The electronics case on a weeding mower needs a lid that also holds the camera and its lamp. Measure from the middle of the four lid screws, at the lid's underside.
- The case is 39 mm fore and aft and 100 mm wide. Its 2.9 mm screws stand at ±15 mm fore and aft and ±54 mm across.
- A 3 mm foam gasket lies between.
- The camera is 24 mm square and 6 deep, plus a lens 14 mm round and 10 long, with two M2.5 holes 18 mm apart. It must look at a point on the lawn 178 mm ahead and 248 mm below, on the centre line.
- The lamp is 24 mm round with the same two holes, beside the camera and facing the same way. Both are sealed.
- A cover leaves 22 mm of height above, but only 15 mm under its seam, which is 9 mm wide to each side of the centre line and runs from 51 mm ahead to 13 mm behind.
- Rain may drip in. 50 a year.

Lid and camera bracket can be one sheet: 2 mm aluminium 5052, laser cut and bent once. It bends well, doesn't rust, and needs no tool at this volume.

The plate is 40.5 × 118 mm, so it covers the case and the screws outside it. From its front edge a visor 64 mm wide runs forward and then bends up by 25°, for another 34 mm.

The camera hangs under this slope, 58 mm ahead and 9 mm up. The target is then 120 mm further ahead and 257 mm below, which is an angle of 25° from straight down, so the camera sits flat on the sheet and needs no wedge. The lamp sits 32 mm to its side on the same slope. The sheet shades both from drips, all but their lower front edges, which reach 1.6 mm past its tip; as both are sealed, that does no harm.

The visor's tip ends about 16 mm above the datum, inside the 22 mm allowed. It lies ahead of the cover's seam, under which the sheet is at most 8 mm up.

CAD program (FreeCAD, mm):

```python
"""Case lid. The origin is the mower's, and x runs to the rear: the brief's datum lies at x = -132, y = 0, z = 248."""

import math

import FreeCAD as App
import Part
from FreeCAD import Vector

SHEET_T = 2
SHEET_R = 2
CASE_X = (-152, -113)
CASE_Y = 50
CASE_TOP = 248
CASE_EAR = 8
CASE_SCREWS = [(x, y) for x in (-147, -117) for y in (-54, 54)]
VISOR_X, VISOR_TILT, VISOR_LENGTH, VISOR_Y = -171, 25, 34, (-16, 48)
CAMERA_AT = (21, 0)
CAMERA_HOLES = 18
LAMP_AT = (21, 32)
CLEAR = {2.2: 2.6, 2.5: 2.9, 2.9: 3.4, 3: 3.4, 3.5: 4, 4: 4.5, 4.2: 4.8, 5: 5.5}


def fillet_bend(shape, corner, r):
    """Round the edge that runs along y through `corner`."""
    edges = [e for e in shape.Edges
             if all(math.hypot(v.X - corner.x, v.Z - corner.z) < 1e-4 for v in e.Vertexes)]
    return shape.makeFillet(r, edges)


VISOR = App.Placement(Vector(VISOR_X, 0, CASE_TOP), App.Rotation(Vector(0, 1, 0), VISOR_TILT + 180))  # x runs forward under the visor, z toward the lawn
EYE_SCREWS = [(x, y + side * CAMERA_HOLES / 2) for x, y in (CAMERA_AT, LAMP_AT) for side in (-1, 1)]

# Flat plate with its screw holes
length = CASE_X[1] - CASE_X[0] + 1.5
width = 2 * (CASE_Y + CASE_EAR + 1)
plate = Part.makeBox(length, width, SHEET_T,
                     Vector(sum(CASE_X) / 2 - 0.25 - length / 2, -width / 2, CASE_TOP))
plate = plate.makeFillet(3, [e for e in plate.Edges if abs(e.Length - SHEET_T) < 1e-6])
case_holes = [Part.makeCylinder(CLEAR[2.9] / 2, SHEET_T + 2, Vector(x, y, CASE_TOP - 1)) for x, y in CASE_SCREWS]

# Bent visor strip, which runs into the plate
tip = VISOR.multVec(Vector(VISOR_LENGTH, VISOR_Y[0], 0))
tip_top = VISOR.multVec(Vector(VISOR_LENGTH, VISOR_Y[0], -SHEET_T))
outside = Vector(VISOR_X, VISOR_Y[0], CASE_TOP)
inside = outside + Vector(SHEET_T * math.tan(math.radians(VISOR_TILT / 2)), 0, SHEET_T)
end = Vector(CASE_X[0] + 2, VISOR_Y[0], CASE_TOP)
end_top = end + Vector(0, 0, SHEET_T)
side_view = Part.Face(Part.makePolygon([tip, outside, end, end_top, inside, tip_top, tip]))
visor = side_view.extrude(Vector(0, VISOR_Y[1] - VISOR_Y[0], 0))
visor = fillet_bend(visor, outside, SHEET_R + SHEET_T)
visor = fillet_bend(visor, inside, SHEET_R)

eye_holes = [Part.makeCylinder(CLEAR[2.5] / 2, SHEET_T + 2, Vector(x, y, -SHEET_T - 1)).transformed(VISOR.toMatrix())
             for x, y in EYE_SCREWS]

lid = plate.fuse(visor).removeSplitter()
result = lid.cut(case_holes + eye_holes)
Part.show(result)
```
